Design the box on a robot's back that houses its Raspberry Pi 4 (6 W, fan-cooled). From the hip axes' middle: x left, y back, z up.

- Trunk walls: outer faces x = ±44, M2 nuts at y 18, z 107.5 and 145.5. Above z = 89.3, walls and top plate end at y = 22.5.
- Computer: upright, M2.5 spacers ending at y = 57, at x −40 and 18, z 97.5 and 146.5. Sockets face left at x = 43.8, from y = 39.4 forward: two 13.2 × 16 deep at z 103 and 121, one 16 × 13.5 deep at z 139.8. The memory card sticks out on the right at y 41.5, z 122, and is changed by hand.
- Display: board 2.5 mm inside the rear wall, M2 holes x 9.5/32.5, z 105.5/138.5; screen x 10–32, z 120–133; 3 mm keys at x 14, 21, 28, z 110.
- Charging socket: M8 thread, x −25, z 100.
- Battery door below ends at z = 89.3, outer face y = 42.5.
- Head leads rise through x ±13, y 18.5–32.5.

The robot falls on its back. 300 a year, indoors.

The box carries the computer and takes the fall when the robot lands on its back. I chose 1.5 mm 5052 sheet, laser-cut and bent into a five-sided box. At 300 a year it needs no mould, and every opening but three comes from the same cut. The spacers' holes at x −40, z 97.5 and 146.5, and at x 18, z 146.5, end 1.15 mm from where a bend begins; they need two thicknesses, 3 mm, or bending pulls them oval. These three must be left out of the cut and drilled to 2.7 mm through a jig after bending.

- **Size:** the rear wall's outer face is at y = 58.5, so the spacers seat at 57. The sides lie on the trunk's walls, outer faces at x = ±45.5, and two M2 screws hold each.
- **Left side:** three openings, 0.2 mm larger all round than the sockets, which end just inside the wall.
- **Right side:** a 12 × 18 mm window lets finger and thumb grip the card. Seven slots beside it let the fan's air out; the rear wall has six more.
- **Rear wall:** screen window, key holes, an 8.2 mm hole for the charging socket, and 3.2 mm holes for clinched display standoffs.
- **Top and bottom:** the top is notched for the head's leads. The bottom starts at z = 89.5, just above the battery door, so the door opens with the box in place.

The part in CadQuery (millimetres):

```python
"""Back cover. The computer's box."""

import math
import cadquery as cq

T = 1.5
K = 2 * T  # from the outer corner of a bend to where the flat begins; the inner radius is one thickness
M2_FREE = 2.4
M25_FREE = 2.7
CLINCH_POST = 3.2
TORSO_X = 44
TOWER_BACK = 22.5
BOX_SCREWS = [(18, 107.5), (18, 145.5)]  # the upper one is reached with the arm raised forward
DOOR_Y = 42.5
NECK_GAP = (13, 18.5, 32.5)  # half width, front and back of the way for the head's leads; it passes their plugs
BOX_X, BOX_FRONT, BOX_BACK, BOX_LOW, BOX_TOP = TORSO_X + T, 13.5, 58.5, 89.5, 152
PI_SIZE = (85, 56)
PCB_T = 1.6
PI_HOLES = [(x, y) for x in (3.5, 61.5) for y in (3.5, 52.5)]
PI_PORTS = [(9, 13.2, 16, 17), (27, 13.2, 16, 17), (45.75, 16, 13.5, 21)]  # middle, wide, high, long
PI_STANDOFF = 16
PI_CORNER = (-43.5, BOX_BACK - T - PI_STANDOFF - PCB_T, 94)
CARD = (15, 11, 1)
CARD_WINDOW = (12, 18)
BACK_VENT = (-16, 123)
DISPLAY_AT = (21, 122)
DISPLAY_HOLES = (23, 33)
DISPLAY_KEYS = [(x, -12) for x in (-7, 0, 7)]
JACK_AT = (-25, 100)


def bend(plane, span, corner, outward):
    """A bend along the plane's normal round the outer corner (u, v), which points outward by those signs."""
    (su, sv), c = outward, math.sqrt(0.5)
    u, v = corner[0] - K * su, corner[1] - K * sv
    return (
        cq.Workplane(plane)
        .workplane(offset=span[0])
        .moveTo(u + su * T, v)
        .lineTo(u + su * K, v)
        .threePointArc((u + su * K * c, v + sv * K * c), (u, v + sv * K))
        .lineTo(u, v + sv * T)
        .threePointArc((u + su * T * c, v + sv * T * c), (u + su * T, v))
        .close()
        .extrude(span[1] - span[0])
    )


PI_POSTS = [(PI_CORNER[0] + x, PI_CORNER[2] + y) for x, y in PI_HOLES]
DISPLAY_SCREWS = [(u * DISPLAY_HOLES[0] / 2, v * DISPLAY_HOLES[1] / 2) for u in (-1, 1) for v in (-1, 1)]

edge, low, high, root = BOX_X - K, BOX_LOW + K, BOX_TOP - K, BOX_BACK - K
(fx, fz), (dx, dz), (_, face, pi_z) = BACK_VENT, DISPLAY_AT, PI_CORNER

# back
back = (
    cq.Workplane("XZ", origin=(0, BOX_BACK, 0))
    .moveTo(0, (low + high) / 2)
    .rect(2 * edge, high - low)
    .extrude(T)
    .pushPoints(PI_POSTS)
    .circle(M25_FREE / 2)
    .cutThruAll()
    .pushPoints([(dx + x, dz + z) for x, z in DISPLAY_SCREWS])
    .circle(CLINCH_POST / 2)
    .cutThruAll()
    .pushPoints([(dx + x, dz + z) for x, z in DISPLAY_KEYS])
    .circle(3.8 / 2)
    .cutThruAll()
    .pushPoints([JACK_AT])
    .circle(8.2 / 2)
    .cutThruAll()
)
for z, w in ((-11, 7), (-6.6, 11.5), (-2.2, 13), (2.2, 13), (6.6, 11.5), (11, 7)):
    back = back.pushPoints([(fx, fz + z)]).slot2D(2 * w, 2.8).cutThruAll()
display = (
    cq.Workplane("XZ", origin=(0, BOX_BACK, 0))
    .moveTo(dx, dz + 4.5)
    .rect(23, 13)
    .extrude(T)
    .edges("|Y")
    .fillet(1)
)
back = back.cut(display)

# sides
side = (
    cq.Workplane("YZ", origin=(TORSO_X, 0, 0))
    .moveTo((BOX_FRONT + root) / 2, (BOX_LOW + BOX_TOP) / 2)
    .rect(root - BOX_FRONT, BOX_TOP - BOX_LOW)
    .extrude(T)
    .edges("|X and <Y")
    .fillet(1.5)
    .edges("|X and >Y")
    .fillet(1)
    .pushPoints(BOX_SCREWS)
    .circle(M2_FREE / 2)
    .cutThruAll()
)
ports_side = side
for at, w, h, _ in PI_PORTS:
    port = (
        cq.Workplane("YZ", origin=(TORSO_X, 0, 0))
        .moveTo(face - h / 2, pi_z + at)
        .rect(h + 0.4, w + 0.4)
        .extrude(T)
        .edges("|X")
        .fillet(0.5)
    )
    ports_side = ports_side.cut(port)

card = (
    cq.Workplane("YZ", origin=(TORSO_X, 0, 0))
    .moveTo(face + PCB_T + CARD[2] / 2, pi_z + PI_SIZE[1] / 2)
    .rect(*CARD_WINDOW)
    .extrude(T)
    .edges("|X")
    .fillet(3)
)
air = (
    cq.Workplane("YZ", origin=(TORSO_X, 0, 0))
    .pushPoints([(28.75, z + 1.5) for z in range(104, 141, 6)])
    .slot2D(9.5, 3)
    .extrude(T)
)  # the slots let the fan's air out
card_side = side.cut(card).cut(air).translate((-TORSO_X - BOX_X, 0, 0))

# top, with the notch for the neck
front = TOWER_BACK + 0.3
top = (
    cq.Workplane("XY", origin=(0, 0, BOX_TOP - T))
    .polyline(
        [
            (edge + 1, root),
            (edge + 1, front),
            (NECK_GAP[0], front),
            (NECK_GAP[0], NECK_GAP[2]),
            (-NECK_GAP[0], NECK_GAP[2]),
            (-NECK_GAP[0], front),
            (-edge - 1, front),
            (-edge - 1, root),
        ]
    )
    .close()
    .extrude(T)
    .edges("|Z")
    .edges("<X or >X")
    .fillet(1)
    .edges("|Z")
    .edges(
        cq.selectors.BoxSelector(
            (-NECK_GAP[0] - 1, front - 1, BOX_TOP - K),
            (NECK_GAP[0] + 1, NECK_GAP[2] + 1, BOX_TOP + K),
        )
    )
    .fillet(0.5)
)

# bottom
bottom = (
    cq.Workplane("XY", origin=(0, 0, BOX_LOW))
    .moveTo(0, (root + DOOR_Y + 0.3) / 2)
    .rect(2 * (edge + 1), root - DOOR_Y - 0.3)
    .extrude(T)
    .edges("|Z")
    .fillet(1)
)

result = (
    back.union(bend("XY", (low + 1, high - 1), (BOX_X, BOX_BACK), (1, 1)))
    .union(ports_side)
    .union(bend("XY", (low + 1, high - 1), (-BOX_X, BOX_BACK), (-1, 1)))
    .union(card_side)
    .union(bend("YZ", (1 - edge, edge - 1), (BOX_BACK, BOX_TOP), (1, 1)))
    .union(top)
    .union(bend("YZ", (1 - edge, edge - 1), (BOX_BACK, BOX_LOW), (1, -1)))
    .union(bottom)
)
```
